- Hardened track for a gripper jaw, let into an aluminium wall. Datum: middle of the running face.
- Rollers: 1.5 mm across and 1.4 mm long, alternately crossed at 90 degrees, in two rows at z ±3.5. Their centres run 0.25 mm in front of the face.
- In use the rollers stay within x ±24; at assembly they roll in from an end.
- Worst roller load about 64 N, or 72 N at peak motor torque.
- Seat in the wall: 11.08 mm high and 2 mm deep, its floor 49 mm long and ending in 8 mm radii, with a 0.5 mm radius along the upper root.
- One rail of each pair is pushed forward from behind by set screws; its seat is 2.15 mm deep, so that it can be backed off.
- Dry, indoors, greased. We need 3,000 a year.

Only 2 mm of depth is available, and the raceway slots leave 1 mm of steel behind them. A hard case from both sides would nearly meet there, so the rail is 100Cr6 hardened right through to 60 HRC. It is milled soft, quenched between plates to keep it flat, then ground on its back, edges and raceways.

Each raceway is a 90 degree V, 0.81 mm deep, which puts the 1.5 mm rollers' centres 0.25 mm in front of the face. A 0.4 mm slot at the root gives the grinding wheel somewhere to run out.

The rail is 54 mm long. Over the last 2 mm at each end the raceways deepen by up to 0.2 mm, so rollers enter without a step; the full profile still covers x ±25. The rounded back corners follow the seat and key the rail lengthwise. The upper back edge has a 0.6 mm chamfer, for the 0.5 mm radius at the seat's upper root. With a 0.4 mm chamfer and the rail midway in the seat's height, that edge would meet the radius and be held about 0.004 mm off the floor, or 0.01 mm with the rail at the top of its play, and the rail without set screws wouldn't lie flat. At 0.6 mm the back's flat ends 0.1 mm short of the radius even at the top of the play.

The model, in OpenSCAD:

```openscad
// Wall rail. Origin in the middle of the raceway face; the rounded back corners key it lengthwise in its seat.

$fn = 192;
eps = 0.1;

RACE_Z = [4.5, 11.5];  // two rows of rollers against each wall
INNER_Z = (RACE_Z[0] + RACE_Z[1]) / 2;  // midway between the two rows: the height of the origin
ROLLER_D = 1.5;
RACE_GAP = 0.5;  // between slider and rail, where the cage runs
VEE = ROLLER_D / sqrt(2) - RACE_GAP / 2;  // depth of a 90 degree raceway
RELIEF_W = 0.4;  // slot at a raceway's root
RELIEF = 1;
ENTRY = 0.2;  // the rails' raceways are so much deeper at their ends, over this length
ENTRY_L = 2;
RAIL_L = 54;
RAIL_H = 11;
RAIL_T = 2;
RAIL_EDGE = 0.6;  // the chamfer clears the 0.5 mm radius at the seat's upper root
SEAT_L = 49;
SEAT_R = 8;
SEAT_PLAY = 0.04;

// V raceway with the slot at its root, sunk from y = 0 along the whole rail.
module raceway() {
    half = RELIEF_W / 2;
    root = VEE - half;
    rotate([90, 0, 90])
        linear_extrude(height = RAIL_L + 2, center = true)
            polygon([
                [-eps, VEE + eps], [root, half], [RELIEF, half],
                [RELIEF, -half], [root, -half], [-eps, -VEE - eps]
            ]);
}

// The wedges that open a rail's raceway at both ends, so that the rollers run in.
module entries() {
    for (end = [1, -1])
        translate([end * (RAIL_L / 2 + ENTRY_L), -eps, 0])
            rotate([0, -end * 90, 0])
                cylinder(h = 3 * ENTRY_L, r1 = VEE + 2 * ENTRY + eps, r2 = VEE - ENTRY + eps, $fn = 4);
}

// Slot-shaped blank, chamfered around its top.
module blank() {
    hull()
        for (end = [1, -1])
            translate([end * (SEAT_L / 2 - SEAT_PLAY), RAIL_T - SEAT_R, -RAIL_H / 2]) {
                cylinder(h = RAIL_H - RAIL_EDGE, r = SEAT_R);
                cylinder(h = RAIL_H, r = SEAT_R - RAIL_EDGE);
            }
}

difference() {
    intersection() {
        blank();
        translate([-RAIL_L / 2, 0, -RAIL_H])
            cube([RAIL_L, RAIL_H, 2 * RAIL_H]);
    }
    for (z = RACE_Z)
        translate([0, 0, z - INNER_Z]) {
            raceway();
            entries();
        }
}
```
